Two horizontal plates stick out behind the vehicle's stern, one above the other, and hold the steered thrusters between them. I need a post that ties the plates together, so that the lower one helps carry the weight when the craft is out of the water.

From the lower plate's top face, the upper plate's underside is at 227 mm. Both plates are 20 mm aluminium and have an 11 mm hole on the post's axis. A bush in the lower plate ends 0.2 mm under each thruster, and a short post would close that gap.

The plates are bolted to the hull 152 mm ahead of the post. Each thruster with its propeller, rudders and servo, about 43 kg, hangs from the upper plate 422 mm behind those bolts. At 2 g, and counting on no stiffness where that plate meets the hull, the post sees 43 x 19.6 x 422 / 152 = 2.3 kN along its axis, either way. It is always in sea water. Make 4 a year.

2.3 kN is little for any solid post, so cheap stock and a good seat matter more than strength. A 40 mm round of 6061 is sawn 2 mm over length, faced in the lathe to 227 mm, tapped at both ends and hard anodised. It is the same metal family as the plates, which limits corrosion between them.

Its area is 1,257 mm², so the stress is 1.8 MPa. The screw is the weakest section: an M10 has 58 mm² and sees 40 MPa. The diameter comes from the foot, since a 40 mm face keeps the post upright on a single screw at each end.

Each thread is 23 mm deep for a screw that enters by 20, and the drill goes to 26. The post sets the plates' spacing, so both ends must be square and the length true within 0.1 mm. A saw can miss by half a millimetre, which is more than the gap under the thruster, so both ends are faced.

CAD program (build123d, mm):

```python
"""Arm post."""

import math
from build123d import *

UPPER_ARM_Z = 657
LOWER_ARM_Z = 410
PLATE = 20
PITCH = {3: 0.5, 4: 0.7, 5: 0.8, 6: 1, 8: 1.25, 10: 1.5, 12: 1.75, 16: 2, 30: 3.5}
BASE, TOP = (Align.CENTER, Align.CENTER, Align.MIN), (Align.CENTER, Align.CENTER, Align.MAX)


def sunk_by(places, depth):
    return [at * Pos(0, 0, -depth) for at in places]


def drilled(places, d, depth, above=0):
    """A hole from each place down its z."""
    with Locations(*sunk_by(places, -above)):
        Cylinder(d / 2, depth + above, align=TOP, mode=Mode.SUBTRACT)


def tapped(places, m, reach, above=0):
    """A blind thread for a screw that goes in by reach."""
    thread = math.ceil(reach + 1.5 * PITCH[m])
    drilled(places, m, thread, above)
    drilled(places, m - PITCH[m], math.ceil(thread + 1.6 * PITCH[m]))


length = UPPER_ARM_Z - LOWER_ARM_Z - PLATE
with BuildPart() as part:
    Cylinder(20, length, align=BASE)
    tapped([Pos(0, 0, length), Rot(180, 0, 0)], 10, 20)

result = part.part
```
